Wires and air lines, a bundle about 20 mm across, pass through the middle of a robot's forearm joint. The reducer's input there spins round them at up to 3,100 rpm. Design the guard that keeps the two apart. It turns with the forearm, up to 200° each way.

Measure from the face where the forearm casting meets the reducer. On the forearm's side the casting offers a 27 mm H7 bore right through its wall, which is 12 mm thick, opened to 35 mm for the first 2.2 mm. On the other side the reducer and its pulley have a 29 mm bore and end at 68 mm. A fixed plate stands at 80 mm. The reducer must seat flat on the casting.

A nylon liner with a 0.5 mm wall goes inside. The only loads are the push and twist of the bundle. There is grease mist outside. We need 600 a year.

The space between a 20 mm bundle and a spinning 29 mm bore leaves little for a wall. I make the guard 27 mm outside, which keeps 1 mm clear all round, and 24 mm inside, which leaves 23 in the liner. A 1.5 mm wall in C45 steel stays round and straight over that length, and turning it from tube saves most of the boring.

It is 90 mm long. Of this, 9.8 mm sits in the casting's bore with a 0.04 mm slip fit, for retaining compound, and the last 2 mm stands out into the hollow forearm. A collar, 34 mm across and 2 mm thick, sets the depth. It lies 0.2 mm below the joint face, so the reducer seats on the casting and not on the collar.

The free end reaches 76 mm, 8 beyond the pulley, so the bundle meets no moving edge, and stops 4 mm short of the plate. The steel is blackened against rust.

The part in build123d (millimetres):

```python
"""Cable tube."""

import math
from collections import namedtuple
from build123d import *

Land = namedtuple("Land", "name low high top floor corner", defaults=[25])
Seat = namedtuple("Seat", "name at d top floor cored fit lead", defaults=[0, False, True])
Drilled = namedtuple("Drilled", "name at d top depth kind", defaults=["drill"])
Tapped = namedtuple("Tapped", "name at d top depth")
Track = namedtuple("Track", "name at r start end width top floor")
Rim = namedtuple("Rim", "name level along", defaults=[None])  # the edge round a face, which a chamfer mill breaks: all of it, or along one land
Mouth = namedtuple("Mouth", "name at d level")  # the far edge of a through hole, which a dovetail cutter breaks from inside it
Turned = namedtuple("Turned", "start outside inside lead nose", defaults=[(), 0.5, None])


def polar(r, angle, about=(0, 0)):
    return about[0] + r * math.cos(math.radians(angle)), about[1] + r * math.sin(math.radians(angle))


def oblong(u0, u1, v0, v1, r):
    """The corner circles of a rounded rectangle, counter-clockwise."""
    return [(u0 + r, v0 + r, r), (u1 - r, v0 + r, r), (u1 - r, v1 - r, r), (u0 + r, v1 - r, r)]


DRILL_POINT = 140
LEAD_IN = 0.5
EDGE_BREAK = 0.4
PITCH = {2.5: 0.45, 3: 0.5, 4: 0.7, 5: 0.8, 6: 1, 8: 1.25, 10: 1.5, 12: 1.75}
TAP_DRILL = {2.5: 2.05, 3: 2.5, 4: 3.3, 5: 4.2, 6: 5, 8: 6.8, 10: 8.5}
SLIP = 0.04
CABLE_TUBE = Turned(-14, [(27 - SLIP, -2.2), (34, -0.2), (27, 76)], [(24, 76)], 0.4)
SIDES = {"+Z": Plane.XY, "-Z": Plane((0, 0, 0), (1, 0, 0), (0, 0, -1)), "-Y": Plane.XZ, "+Y": Plane((0, 0, 0), (1, 0, 0), (0, 1, 0)),
         "+X": Plane.YZ, "-X": Plane((0, 0, 0), (0, 1, 0), (-1, 0, 0))}


def slope(angle):
    return math.tan(math.radians(angle))


def point(side, at, level):
    return Vector({"X": (level, *at), "Y": (at[0], level, at[1]), "Z": (*at, level)}[side[1]])


def spot(side, at, level, turn=0):
    """A place on a face that looks toward that side, with z out of the face."""
    return Pos(point(side, at, level)) * SIDES[side].location * Rot(0, 0, turn)


def band(circles, inset=0):
    """The face inside a band laid counter-clockwise round circles (x, y, r); a negative radius is a hollow."""
    rings = [(Vector(x, y), r - inset) for x, y, r in circles]
    pairs = list(zip(rings, rings[1:] + rings[:1]))
    ways = [math.atan2((b - a).Y, (b - a).X) - math.acos((ra - rb) / (b - a).length) for (a, ra), (b, rb) in pairs]
    lines = []
    for k, ((a, ra), (b, rb)) in enumerate(pairs):
        sweep_angle = (ways[k] - ways[k - 1]) % math.tau - math.tau * (ra < 0)
        first, middle, last = (Vector(math.cos(t), math.sin(t)) for t in (ways[k - 1], ways[k - 1] + sweep_angle / 2, ways[k]))
        lines += [Edge.make_three_point_arc(a + first * ra, a + middle * ra, a + last * ra), Edge.make_line(a + last * ra, b + last * rb)]
    return Face(Wire(lines))


def spun(corners, place=Location()):
    """A solid about z through corners (r, z), or (r, z, radius) where one is rounded."""
    with BuildPart() as solid:
        with BuildSketch(Plane.XZ) as half:
            with BuildLine():
                Polyline(*[c[:2] for c in corners], close=True)
            make_face()
            for r, z, radius in (c for c in corners if len(c) == 3):
                fillet(half.vertices().sort_by_distance((r, z, 0))[0], radius)
        revolve(axis=Axis.Z)
    return place * solid.part


def stairs(start, steps, lead, inward, nose=None):
    """The corners (r, z) along the outside or inside of a turned piece, with a lead-in on each edge."""
    way, corners = (-1 if inward else 1), []
    for k, (d, end) in enumerate(steps):
        drops = [way * (d - steps[n][0]) / 2 if 0 <= n < len(steps) else 2 * lead for n in (k - 1, k + 1)]
        first, last = (min(lead, max(drop, 0) / 2) for drop in drops)
        corners += [(d / 2 - way * first, start)] * bool(first) + [(d / 2, start + first), (d / 2, end - last)] + [(d / 2 - way * last, end)] * bool(last)
        start = end
    if nose and not inward:
        corners[-2:] = (d / 2, end - nose[1]), (d / 2 - nose[0], end)
    return corners


def turned(t):
    inside = stairs(t.start, t.inside, t.lead, True) or [(0, t.start), (0, t.outside[-1][1])]
    return spun(stairs(t.start, t.outside, t.lead, False, t.nose) + inside[::-1])


def drill_depth(hole):
    """How deep the drill's full diameter goes under a tap or reamer."""
    return hole.depth + (2 * PITCH[hole.d] if isinstance(hole, Tapped) else 1 if hole.kind == "ream" else 0)


def drill_size(hole):
    return TAP_DRILL[hole.d] if isinstance(hole, Tapped) else hole.d - 0.2 * (hole.kind == "ream")


def swept(side, cut):
    """The solids that one machined feature takes away."""
    if isinstance(cut, (Land, Track)):
        with BuildPart() as room:
            with BuildSketch({"X": Plane.YZ.offset(cut.floor), "Y": Plane.XZ.offset(-cut.floor), "Z": Plane.XY.offset(cut.floor)}[side[1]]):
                if isinstance(cut, Land):
                    add(band(oblong(cut.low[0], cut.high[0], cut.low[1], cut.high[1], cut.corner)))
                elif cut.end - cut.start < 360:
                    SlotArc(Edge.make_three_point_arc(*[polar(cut.r, a, cut.at) for a in (cut.start, (cut.start + cut.end) / 2, cut.end)]), cut.width)
                else:
                    with Locations(cut.at):
                        Circle(cut.r + cut.width / 2)
                        Circle(cut.r - cut.width / 2, mode=Mode.SUBTRACT)
            extrude(amount=abs(cut.top - cut.floor) + 0.5, dir=SIDES[side].z_dir)
        return [room.part]
    r = cut.d / 2
    if isinstance(cut, Mouth):
        return [spun([(0, 2 * EDGE_BREAK), (r - EDGE_BREAK, 2 * EDGE_BREAK), (r + 2 * EDGE_BREAK, -EDGE_BREAK), (0, -EDGE_BREAK)], spot(side, at, cut.level)) for at in cut.at]
    if isinstance(cut, Seat):
        mouth = [(r + LEAD_IN + 0.2, 0.2), (r, -LEAD_IN)] if cut.fit and cut.lead else [(r, 0.2)]
        corners = [*mouth, (r, -abs(cut.top - cut.floor)), (0, -abs(cut.top - cut.floor))]
    elif getattr(cut, "kind", "") == "flat":
        corners = [(r, 0.2), (r, -cut.depth), (0, -cut.depth)]
    else:
        core, deep = drill_size(cut) / 2, drill_depth(cut)
        corners = [(r, 0.2)] + [(r, -cut.depth), (core, -cut.depth)] * (core < r) + [(core, -deep), (0, -deep - core / slope(DRILL_POINT / 2))]
    tool = spun([(0, 0.2), *corners])
    return [spot(side, at, cut.top) * tool for at in cut.at]


def rim_of(all_faces, side, rim):
    """The edges at the rim's level: those that its land leaves, or those round the largest flat face."""
    plane = Plane(spot(side, (0, 0), rim.level))
    if rim.along:
        land, = swept(side, rim.along)
        return [edge for edge in all_faces.edges() if plane.contains(edge @ 0.5, 0.05) and land.distance_to(edge @ 0.5) < 0.01]
    return max((f for f in all_faces.filter_by(plane) if plane.contains(f.center(), 0.01)), key=lambda f: f.area).outer_wire().edges()


def machine(cuts):
    """Cuts the listed features from the piece being built, one after the other: faces and seats, then the rims, then the holes."""
    def listed(*kinds):
        return [(side, cut) for side in cuts for cut in cuts[side] if isinstance(cut, kinds)]

    for side, cut in listed(Land, Seat, Track):
        add(swept(side, cut), mode=Mode.SUBTRACT, clean=False)
    if rims := [edge for side, cut in listed(Rim) for edge in rim_of(faces(), side, cut)]:
        chamfer(list(dict.fromkeys(rims)), EDGE_BREAK)
    for side, cut in listed(Drilled, Tapped, Mouth):
        add(swept(side, cut), mode=Mode.SUBTRACT, clean=False)


blank = CABLE_TUBE
cuts = {}

with BuildPart() as piece:
    add(turned(blank))
    machine(cuts)

result = piece.part
```
